We need the outer board of a floor-standing foot massager. It carries one end of seven roller axles and six guard rods, and the same piece must serve left and right: 60,000 a year.

Take the middle of the underside as datum. The thirteen wires are 5 mm in diameter and square to the board. They sit every 2.75 degrees on an arc of 350 mm radius whose crown is 65 mm up, symmetric about the middle. Each reaches 11.5 mm past the inner face, and its tip may arrive 0.9 mm off. Two cross dowels sit 88 mm either side of the middle, 15 mm up, with tenons 9.9 mm across and 11 mm long. The 21 mm rollers must stand proud of the top edge. Rubber pads 14 mm across go underneath, 101 mm either side of the middle.

Under a centred heel, one axle may press down with 150 N. A foot may push the top outward with 100 N. The outer face is on show and must be unbroken. Keep it light, within 250 mm long and 85 mm high. Rooms vary from dry to damp.

An unbroken outer face means blind sockets. The wires reach 11.5 mm in and the tenons 11 mm, so I drill everything 12 mm deep in a 16 mm board, which leaves 4 mm behind.

Planed pine is light, and the grain runs lengthwise. A CNC router cuts the sockets and the outline from the inner face, so they share one zero. The outer edge is then eased, and the board is sanded and varnished.

The wire sockets are 5.1 mm with 7 mm countersunk mouths, which catch a stray tip and take up spare glue. An axle bears on about 5 x 10 mm, so 150 N gives 3 MPa. The tenon sockets are 10 mm.

The top is an arc, 73 mm high at the crown and 56 mm at the ends. It keeps about 8 mm above the wires' centres, so the rollers stand about 2 mm proud. An arch 152 mm long and 32 mm high lightens the underside and leaves a flat at each end for the pads. The edges are rounded by 1 mm for bare feet.

The part in CadQuery (millimetres):

```python
"""Side board, drawn lying on its outer face: Y is up in use, +Z is the inner side, and the origin is the middle of the underside."""

from math import cos, radians, sin
import cadquery as cq

BOARD_L, BOARD_T = 220, 16
END_H, CROWN_H = 56, 73
ARCH_W, ARCH_H = 152, 32
SHOULDER_R, TOE_R, EDGE_R = 3, 1.5, 1
SOCKET_DEPTH = 12  # every blind hole of a side board
ROWS, ROW_ANGLE = 7, 5.5
ROW_ARC_R, ROW_CROWN_H = 350, 65
DOWEL_Y, DOWEL_H = 88, 15  # the far dowels mirror the near ones
TENON_HOLE = 10
ROD_HOLE = 5.1
ROD_MOUTH = 7


def on_arc(count):
    """Places on a board's face, one row apart and symmetric about the crown."""
    angles = [radians((i - (count - 1) / 2) * ROW_ANGLE) for i in range(count)]
    return [(ROW_ARC_R * sin(a), ROW_CROWN_H - ROW_ARC_R * (1 - cos(a))) for a in angles]


AXLE_PLACES, ROD_PLACES = on_arc(ROWS), on_arc(ROWS - 1)
DOWEL_PLACES = [(-DOWEL_Y, DOWEL_H), (DOWEL_Y, DOWEL_H)]


def board_outline():
    end, toe = BOARD_L / 2, ARCH_W / 2
    return (
        cq.Workplane("XY", origin=(0, 0, -BOARD_T / 2))
        .moveTo(-toe, 0)
        .lineTo(-end, 0)
        .lineTo(-end, END_H)
        .threePointArc((0, CROWN_H), (end, END_H))
        .lineTo(end, 0)
        .lineTo(toe, 0)
        .threePointArc((0, ARCH_H), (-toe, 0))
        .close()
    )


def board_blank():
    return (
        board_outline()
        .extrude(BOARD_T)
        .edges("|Z").edges(">Y").fillet(SHOULDER_R)
        .edges("|Z").edges("<Y").fillet(TOE_R)
        .faces("|Z").edges().fillet(EDGE_R)
    )


board = (
    board_blank()
    .faces(">Z").workplane(origin=(0, 0, 0))
    .pushPoints(AXLE_PLACES + ROD_PLACES)
    .cskHole(ROD_HOLE, ROD_MOUTH, 90, SOCKET_DEPTH)
    .faces(">Z").workplane(origin=(0, 0, 0))
    .pushPoints(DOWEL_PLACES)
    .hole(TENON_HOLE, SOCKET_DEPTH)
)

result = board
```
